Guests type their code on top of a delivery robot, and technicians reach its electronics from there. Design the lid. Datum: floor under the robot's middle; x right, y rear, z up, mm.

- Plan: ±205 x ±242, corners R82; meets the side covers at z = 913
- The front cover rises into it to z = 927.5 within x = ±116. A door slides behind y = 162, up to z = 953 within x = ±180, sloping to z = 913 at x = ±205.
- Four stand-offs, M4, tops at z = 954: (±98, -12) and (±98, 92)
- Touch screen 227 x 146 x 6 with a steel back and a 120 x 70 x 6 box under it; glass centred on (0, 40, 991), tilted 5.9 degrees to the rear. It lifts out without tools that mark it, and a hand must then get in.
- Start button, 12 mm thread, in front at x = 85, z = 938
- Radio aerials underneath
- No screws in sight; wiped wet
- 2,000 a year

Aerials under the lid rule out metal, so it is ABS, 3 mm thick, moulded with an upright pull. One slide forms the start button's hole in the front wall.

The screen sits higher than the rim at z = 975 and leans to the rear. A hump carries it: a flat slope behind, a long arc to the front, and a crown at about z = 1,000. Water runs off either way.

The pocket in the slope is 9 mm deep. That takes the 6 mm screen and 3 mm magnets that hold its steel back, so a suction cup lifts it out. An opening of 160 x 100 in the pocket's floor clears the box under the screen and lets a hand in. A wet cloth leaves water in the gap round the screen, so a soft foam gasket, 4 x 4 mm and 225 x 144 outside, is stuck to the pocket's floor round the opening and the screw wells. The screen squeezes it to the magnets' 3 mm.

The four screws sit in sunk wells beside that opening, hidden by the screen. Front and rear edges are cut to the outlines of the front cover and the door, with a wider gap at the door because it moves.

CAD program (build123d, mm):

```python
"""Top cover."""

import math
from functools import cache
from build123d import *

WALL = 3
THIN_WALL = 2.5
SEAM = 0.5  # gap between two covers
DRAFT, EDGE_DRAFT = 1, 0.6
CORNER_X, CORNER_Y = 123, 160  # centres of the four corners in plan
TOWER_R = 82
TOWER_X = CORNER_X + TOWER_R
TOWER_Y = CORNER_Y + TOWER_R
TOP_Z = 913
RIM_Z = 975
CROWN_Z = 1000
RECESS_X = 113
RECESS_TOP_Z = 925
RECESS_R = 12
BUTTON_X, BUTTON_Z, BUTTON_HOLE = 85, 938, 12.2
HUMP_X, HUMP_SIDE_ANGLE, HUMP_REAR_Y, HUMP_FRONT_Y, HUMP_SLOPE = 141, 35, 192, -234, 5.9
SCREEN_Y = 40
SCREEN_W = 227
SCREEN_L = 146
SCREEN_T = 6
MAGNET_H = 3
UPPER_DOOR_TOP_Z = 953
UPPER_DOOR_SHOULDER_X = 180
DOOR_EDGE_Y = 162
SHEET = 2
CLEAR = {3: 3.4, 4: 4.5, 5: 5.5}  # ISO 273 medium
TOP_DECK_Z = 912
TOP_DECK_TOP = TOP_DECK_Z + SHEET
TOP_STANDOFFS, TOP_STANDOFF_H = [(sx * 98, SCREEN_Y + dy) for sx in (1, -1) for dy in (-52, 52)], 40
UP = (Align.CENTER, Align.CENTER, Align.MIN)


def rise(degrees):
    return math.tan(math.radians(degrees))


def facing(y, way, x=0, z=0):
    """An upright plane at y that looks along way * y; its own y is the height."""
    return Plane((x, y, z), (-way, 0, 0), (0, way, 0))


def sideways(x, way, y=0, z=0):
    """An upright plane at x that looks along way * x; its own y is the height."""
    return Plane((x, y, z), (0, way, 0), (way, 0, 0))


def level(z, way=1, x=0, y=0):
    return Plane((x, y, z), (1, 0, 0), (0, 0, way))


def outline(points):
    """A closed outline; a third number rounds that corner."""
    flat = [p[:2] for p in points]
    turn = sum(a[0] * b[1] - b[0] * a[1] for a, b in zip(flat, flat[1:] + flat[:1]))
    with BuildSketch() as shape:
        Polygon(*(flat if turn > 0 else flat[::-1]), align=None)
        for x, y, radius in (p for p in points if len(p) > 2):
            fillet(shape.vertices().sort_by_distance((x, y, 0))[0], radius)
    return shape.sketch


def symmetric(points):
    """An outline from its right half."""
    return outline(list(points) + [(-p[0], *p[1:]) for p in points[::-1]])


def oblong(width, height, radius=0, at=(0, 0)):
    with BuildSketch() as shape:
        with Locations(at):
            if radius * 2 >= height:
                SlotOverall(width, height)
            elif radius:
                RectangleRounded(width, height, radius)
            else:
                Rectangle(width, height)
    return shape.sketch


def pad(plane, sketch, length, taper=0):
    """The sketch raised from the plane; a taper narrows it as it rises."""
    with BuildPart() as solid:
        with BuildSketch(plane):
            add(sketch)
        extrude(amount=length)
        if taper:
            draft([f for f in solid.faces() if abs(f.normal_at().dot(plane.z_dir)) < 0.5], plane, taper)
    return solid.part


def peg(plane, diameter, length, taper=0):
    """A round boss or hole from the plane; a taper widens it as it goes."""
    with BuildPart(plane) as solid:
        if taper:
            Cone(diameter / 2, diameter / 2 + length * rise(taper), length, align=UP)
        else:
            Cylinder(diameter / 2, length, align=UP)
    return solid.part


def plan(radius):
    """The robot's plan, with corners of that radius about the four centres."""
    return oblong(2 * (CORNER_X + radius), 2 * (CORNER_Y + radius), radius)


def tower_body(radius, bottom, top, taper=0):
    return pad(level(bottom), plan(radius), top - bottom, taper)


def well(seat, depth):
    """Outside of a sunk screw seat; the plane lies on what it is screwed to and looks toward the cover."""
    return peg(seat, 14, depth, DRAFT)


def well_bore(seat, depth):
    return peg(seat.offset(THIN_WALL), 9.4, depth, DRAFT) + peg(seat.offset(-1), CLEAR[4], THIN_WALL + 2)


def brow_tongue(grow):
    """The right half of the outline by which the front shell rises into the top cover."""
    x, z = RECESS_X + 2 + grow, RECESS_TOP_Z + 2.5 + grow
    return [(x + 1, TOP_Z - SEAM), (x, z, RECESS_R + 2 + grow)]


def screen_plane():
    """The middle of the screen, on the slope of the hump."""
    return Plane(Location((0, SCREEN_Y, RIM_Z + (HUMP_REAR_Y - SCREEN_Y) * rise(HUMP_SLOPE)), (-HUMP_SLOPE, 0, 0)))


def hump(inset):
    """The swell in the top: a flat slope toward the doors, a long arc toward the front."""
    a, knee_y = math.radians(HUMP_SLOPE), SCREEN_Y - SCREEN_L / 2 - 6
    slope = lambda y: (y, RIM_Z + (HUMP_REAR_Y - y) * math.tan(a) - inset / math.cos(a))
    nose, foot = (HUMP_FRONT_Y + inset, RIM_Z - 1 - inset), RIM_Z - 25
    half = lambda z: HUMP_X - inset * rise(45 - HUMP_SIDE_ANGLE / 2) - (z - RIM_Z + inset) * rise(HUMP_SIDE_ANGLE)
    with BuildPart() as swell:
        with BuildSketch(sideways(-200, 1)):
            with BuildLine():
                Polyline(nose, (nose[0], foot), (HUMP_REAR_Y + 20, foot), slope(HUMP_REAR_Y + 20), slope(knee_y))
                crest = JernArc(slope(knee_y), (-math.cos(a), math.sin(a)), 200 - inset, HUMP_SLOPE)
                TangentArc(crest @ 1, nose, tangent=(-1, 0))
            make_face()
        extrude(amount=400, dir=(1, 0, 0))
        add(pad(facing(-260, 1), symmetric([(half(z), z) for z in (foot - 1, CROWN_Z + 10)]), 520), mode=Mode.INTERSECT)
        fillet([e for e in swell.edges() if abs(e.center().X) > 50 and min(v.Z for v in e.vertices()) > foot + 1], 10 - inset)
    return swell.part


def screen_pocket(inset):
    floor = screen_plane().offset(-SCREEN_T - MAGNET_H - inset)
    size = (SCREEN_W + 1 + 2 * inset, SCREEN_L + 1.6 + 2 * inset)
    return pad(level(RIM_Z - 20, 1, 0, SCREEN_Y - 0.4), oblong(*size, 3 + inset), 60, -EDGE_DRAFT) & pad(floor, oblong(400, 400), 60)


@cache
def top_body(inset):
    with BuildPart() as top:
        add(tower_body(TOWER_R - inset + 20 * rise(EDGE_DRAFT), TOP_Z - 20, RIM_Z - inset, EDGE_DRAFT))
        fillet(top.faces().sort_by(Axis.Z)[-1].edges(), 4 - inset)
        add(hump(inset))
        add(screen_pocket(inset), mode=Mode.SUBTRACT)
    return top.part


def top_well_seats():
    return [level(TOP_DECK_TOP + TOP_STANDOFF_H, 1, x, y) for x, y in TOP_STANDOFFS]


def screen_opening():
    return pad(level(RIM_Z - 20, 1, 0, SCREEN_Y), oblong(160, 100, 8), 60)


def button_plane():
    return Plane(facing((BUTTON_Z - TOP_Z) * rise(EDGE_DRAFT) - TOWER_Y, -1, BUTTON_X, BUTTON_Z).location * Rot(-EDGE_DRAFT, 0, 0))


def door_top(grow):
    """The right half of the upper door's top edge, with its sloping shoulder."""
    drop = (UPPER_DOOR_TOP_Z - TOP_Z) / (TOWER_X - UPPER_DOOR_SHOULDER_X)
    return [(TOWER_X + 10 + grow, TOP_Z - 10 * drop), (UPPER_DOOR_SHOULDER_X + grow, UPPER_DOOR_TOP_Z + grow, 16)]


@cache
def make_top_cover():
    with BuildPart() as cover:
        add(top_body(0))
        add(top_body(WALL), mode=Mode.SUBTRACT)
        split(bisect_by=level(TOP_Z), keep=Keep.TOP)
        add(pad(facing(-TOWER_Y - 1, 1), symmetric(brow_tongue(SEAM)), WALL + 3), mode=Mode.SUBTRACT)
        add(pad(facing(DOOR_EDGE_Y - 1.5, 1), symmetric(door_top(1.2)), 90), mode=Mode.SUBTRACT)
        for seat in top_well_seats():  # hidden under the screen
            add(well(seat, 50) & top_body(WALL / 2))
            add(well_bore(seat, 50), mode=Mode.SUBTRACT)
        add(screen_opening(), mode=Mode.SUBTRACT)
        add(peg(button_plane().offset(-WALL - 1), BUTTON_HOLE, WALL + 2), mode=Mode.SUBTRACT)
    return cover.part


result = make_top_cover()
```
